This is the permanent blade of a folding straight razor (200 a year), which turns on a 2.4 mm pin between two 6 mm washers whose faces are 3.5 mm apart, and is honed flat on a stone, without a guide, to an included angle of 12 to 18 degrees. Take the pin as datum, razor shut, handle toward minus x: the slot is 4.5 mm wide at the pin and 4 mm at x = -123, a wall closes it at 117 mm radius, the lower rim runs from (-45, -16.8) to (-123, -10.3), and ledges in both slot walls, rising from (-21, -0.2) to (-29, 1.4), must stop the blade. It needs 55 mm of straight edge, lying 2 mm inside that rim, a finger lever behind the pin and an ornamented back, and must bear 50 N on its back at the point, in soapy water but dried and oiled after use.

The edge needs hard, fine steel, and the user dries and oils it, so I choose O1 tool steel: laser-cut, milled soft, hardened, then ground.

The back is 6 mm thick, with a ridge 21.8 mm from the edge. Laid on both, the blade hones itself to 15.7 degrees. Hollows of 80 mm radius keep the rest off the stone, so only the ridge and a 1.2 mm bevel are cut. The straight edge is 65 mm long, and the point stays over 2.5 mm from the wall.

The shank is 3.5 mm thick and parallel under the washers. It then tapers out to 6 mm at the shoulder, so it outgrows the slot about 21 mm from the pin and its square underside lands on the ledges. There, 50 N at the point bends it with less than 100 MPa.

A tail 31 mm long, thinning to 2.5 mm, gives the finger its lever and passes through the slot. Scallops and nicks ornament the back's corners.

The part in FreeCAD (millimetres):

```python
"""Blade. Origin on the pin, x toward the tail, y toward the spine, z = 0 midway between the sides.

In the shut razor it is turned 5 degrees clockwise about the pin, seen from +z, which lifts the point.
"""

import math
import FreeCAD as App
import Part
from FreeCAD import Vector

BLADE_T = 6  # at the spine, a quarter of the width
SHANK_T, TAIL_T = 3.5, 2.5  # under the washers, and at the tail's end
BLADE_W = 24
SPINE_Y = 7
EDGE_Y = SPINE_Y - BLADE_W
POINT = [(-113, EDGE_Y), (-114, -5), (-113, 1.3), (-110, 4.5), (-105, 6.2), (-95, SPINE_Y)]
SHANK_TOP = [(-33, SPINE_Y), (-20, 6), (-8, 4.4), (0, 3.2), (8, -0.8), (15, -3.5), (22, -4.1), (29.5, -2.2)]
TAIL_END = (31.2, -3.8)
SHANK_UNDER = [(29.5, -7), (21, -8.6), (10, -7.3), (-3, -5), (-16, -2.7), (-33, -0.7)]
HEEL = [(-35.8, -3.3), (-37.3, -9.2), (-42, -15), (-48, EDGE_Y)]
RIDGE_Y = 4.8  # where the hollow ends; the hone lies on the ridge and the edge
HONE_W = 1.2  # width of the edge's bevel
HONE_ANGLE = math.degrees(math.atan(BLADE_T / 2 / (RIDGE_Y - EDGE_Y)))
WHEEL_R = 80  # radius of the hollow
PLUNGE_X, PLUNGE_R = -38, 6  # the wheel's round corner runs out at the shoulder
BACK_Y, BACK_ANGLE = RIDGE_Y + 0.3, 30  # bevel of the spine
BACK_W = 3  # the bevel's slope runs on past the spine
BACK_X, BACK_R, BACK_TURN = -40, 150, 8  # it swings off the shank here
FLANK = [(-32.5, BLADE_T / 2), (-15, SHANK_T / 2), (9, SHANK_T / 2), (32, TAIL_T / 2)]
CLEAR_X = -120  # cuts along the blade start beyond its point
FILE_ANGLE, FILE_REACH = 45, 2.1  # filework is cut aslant across the spine's corners
FILE_PITCH, NICK_GAP = 12.5, 3
SCALLOP_W, SCALLOP_R, NICK_W = 4.4, 1.5, 1
SCALLOPS = [-93.5 + i * FILE_PITCH for i in range(7)]
NICKS = [-104, -99] + [x + (FILE_PITCH + side * NICK_GAP) / 2 for x in SCALLOPS[:-1] for side in (-1, 1)]
PIVOT_HOLE_D = 2.5


def tan(degrees):
    return math.tan(math.radians(degrees))


def wheel_centre():
    """y and z of the hollow's axis: its arc runs from the top of the edge's bevel to the ridge."""
    low, high = Vector(EDGE_Y + HONE_W, HONE_W * tan(HONE_ANGLE), 0), Vector(RIDGE_Y, BLADE_T / 2, 0)
    chord = high - low
    normal = Vector(-chord.y, chord.x, 0).normalize()
    centre = low + chord * 0.5 + normal * math.sqrt(WHEEL_R**2 - chord.Length**2 / 4)
    return centre.x, centre.y


def spline(points, start, end):
    """Curve through the points, with its directions at the start and the end."""
    curve = Part.BSplineCurve()
    curve.interpolate(
        Points=[Vector(x, y, 0) for x, y in points],
        InitialTangent=Vector(*start, 0),
        FinalTangent=Vector(*end, 0),
    )
    return curve


def shoulder():
    """Curve from the shank's underside into the heel."""
    start, end = Vector(*SHANK_UNDER[-1], 0), Vector(*HEEL[0], 0)
    pull = 1.2 * (end - start).Length / 3
    curve = Part.BezierCurve()
    curve.setPoles([
        start,
        start + Vector(-1, 0.1, 0).normalize() * pull,
        end - Vector(-0.15, -1, 0).normalize() * pull,
        end,
    ])
    return curve.toBSpline()


def blade_outline():
    point = spline(POINT, (-0.1, 1), (1, 0))
    spine = Part.LineSegment(Vector(*POINT[-1], 0), Vector(*SHANK_TOP[0], 0))
    # the tangent curves of the shank become one smooth edge
    shank = spline(SHANK_TOP, (1, 0), (1, 0.25))
    shank.join(spline([SHANK_TOP[-1], TAIL_END, SHANK_UNDER[0]], (1, 0.25), (-1, -0.7)))
    shank.join(spline(SHANK_UNDER, (-1, -0.7), (-1, 0.1)))
    shank.join(shoulder())
    shank.join(spline(HEEL, (-0.15, -1), (-1, 0)))
    edge = Part.LineSegment(Vector(*HEEL[-1], 0), Vector(*POINT[0], 0))
    return Part.Face(Part.Wire([curve.toShape() for curve in (point, spine, shank, edge)]))


def polygon_face(points):
    return Part.Face(Part.makePolygon(points + points[:1]))


def notch_plane(x):
    """Square to the notch at x, where its floor enters the blade's side."""
    line = Part.makeLine(Vector(x, EDGE_Y - 1, side / 2), Vector(x, SPINE_Y + 1, side / 2))
    rim = line.common(blank).Vertexes
    return App.Placement(
        Vector(x, max(v.Y for v in rim) - FILE_REACH, BLADE_T / 2),
        App.Rotation(Vector(1, 0, 0), 90 - FILE_ANGLE),
    )


# one half of the blade, above its middle plane
side = BLADE_T / 2
blank = blade_outline().extrude(Vector(0, 0, side))

wheel_end = PLUNGE_X + PLUNGE_R
hollow = Part.makeCylinder(WHEEL_R, wheel_end - CLEAR_X, Vector(CLEAR_X, *wheel_centre()), Vector(1, 0, 0))
hollow = hollow.makeFillet(PLUNGE_R, [e for e in hollow.Edges if e.BoundBox.XMin > wheel_end - 1])

edge_bevel = polygon_face([
    Vector(CLEAR_X, EDGE_Y, 0),
    Vector(CLEAR_X, EDGE_Y + 2 * HONE_W, 2 * HONE_W * tan(HONE_ANGLE)),
    Vector(CLEAR_X, EDGE_Y, side),
]).extrude(Vector(PLUNGE_X - CLEAR_X, 0, 0))

back_profile = polygon_face([
    Vector(BACK_X, BACK_Y - 1, side + tan(BACK_ANGLE)),
    Vector(BACK_X, BACK_Y + BACK_W, side - BACK_W * tan(BACK_ANGLE)),
    Vector(BACK_X, BACK_Y + BACK_W, side + 1),
])
back_bevel = back_profile.extrude(Vector(CLEAR_X - BACK_X, 0, 0)).fuse(
    back_profile.revolve(Vector(BACK_X, BACK_Y + BACK_R, 0), Vector(0, 0, 1), BACK_TURN)
)

taper = polygon_face(
    [Vector(x, -BLADE_W, z) for x, z in [*FLANK, (FLANK[-1][0], side)]]
).extrude(Vector(0, 2 * BLADE_W, 0))

blade = blank.cut(Part.makeCylinder(PIVOT_HOLE_D / 2, side))
for cut in (hollow, edge_bevel, back_bevel, taper):
    blade = blade.cut(cut)

scallop = Part.makeBox(SCALLOP_W, 4, 4, Vector(-SCALLOP_W / 2, 0, -4))
scallop = scallop.makeFillet(SCALLOP_R, [e for e in scallop.Edges if e.BoundBox.ZLength > 1])
for x in SCALLOPS:
    scallop.Placement = notch_plane(x)
    blade = blade.cut(scallop)

r = NICK_W / 2
slot = Part.Wire([
    Part.Arc(Vector(-r, r, 0), Vector(0, 0, 0), Vector(r, r, 0)).toShape(),
    Part.makeLine(Vector(r, r, 0), Vector(r, 4 - r, 0)),
    Part.Arc(Vector(r, 4 - r, 0), Vector(0, 4, 0), Vector(-r, 4 - r, 0)).toShape(),
    Part.makeLine(Vector(-r, 4 - r, 0), Vector(-r, r, 0)),
])
nick = Part.Face(slot).extrude(Vector(0, 0, -4))
for x in NICKS:
    nick.Placement = notch_plane(x)
    blade = blade.cut(nick)

result = blade.fuse(blade.mirror(Vector(0, 0, 0), Vector(0, 0, 1))).removeSplitter()
Part.show(result)
```
